A robot's turret has a service window in its sloping roof, closed by a flat steel cover. This part seals the joint. Datum: centre of the window, in the plane of the roof.

- Window: 166 × 118 mm, corner radius 8 mm.
- Cover: 192 × 144 mm, corner radius 21 mm, 2 mm thick.
- The casting's land round the window is left as cast, not machined.
- M4 screws pass through at (±89.5, ±32), (±65, ±65.5) and (0, ±65.5).
- The cover is to stand 2 mm above the land. Only the seal holds it off, with no stop or spacer; thread locker keeps the screws where they are set.
- Splashing water and weld dust must stay out. The cover comes off for motor service.
- 300 a year.

An unmachined land is uneven, and a 2 mm cover held by M4 screws cannot press hard rubber into its hollows. Closed-cell foam can follow it at low pressure and does not soak up water. I take 3 mm foam, which the 2 mm gap squeezes by a third. Screws pulled tight would crush it nearly flat, and it would not spring back when the cover comes off. So they are turned down evenly, by 1.4 turns from where their heads touch the cover as it lies loose on the foam (1 mm at 0.7 mm pitch), and left there in thread locker.

The outline is the cover's and the opening is the window's, so the strip is 13 mm wide all round and nothing hangs into the motor's way. The ten holes are 4.5 mm, clear of the M4 threads, and the screws keep the frame in place. It is cut flat by laser, which needs no tool for 300 a year.

The model, in FreeCAD:

```python
"""Roof gasket. Foam, since the land is left as cast."""

import FreeCAD as App
import Part
from FreeCAD import Vector

FOAM = 3
CLEAR = {3: 3.4, 4: 4.5, 5: 5.5, 6: 6.6, 8: 9, 10: 11}
ROOF_WINDOW = (166, 118, 8)
ROOF_RIM = 13


def grid_of(across, along, centre=(0, 0)):
    """The corners of a rectangle, or the ends of a line."""
    return [(centre[0] + u, centre[1] + v) for u in sorted({-across / 2, across / 2}) for v in sorted({-along / 2, along / 2})]


ROOF_HOLES = [*grid_of(ROOF_WINDOW[0] + ROOF_RIM, 64), *grid_of(130, ROOF_WINDOW[1] + ROOF_RIM), *grid_of(0, ROOF_WINDOW[1] + ROOF_RIM)]


def roof_window(rim=0):
    width = ROOF_WINDOW[0] + 2 * rim
    length = ROOF_WINDOW[1] + 2 * rim
    block = Part.makeBox(width, length, FOAM, Vector(-width / 2, -length / 2, 0))
    corners = [e for e in block.Edges if e.BoundBox.ZLength > FOAM / 2]
    return block.makeFillet(ROOF_WINDOW[2] + rim, corners)


outline = roof_window(ROOF_RIM)
window = roof_window()
holes = [Part.makeCylinder(CLEAR[4] / 2, FOAM + 2, Vector(x, y, -1)) for x, y in ROOF_HOLES]

sheet = outline.cut(window)
for hole in holes:
    sheet = sheet.cut(hole)

result = sheet
Part.show(result)
```
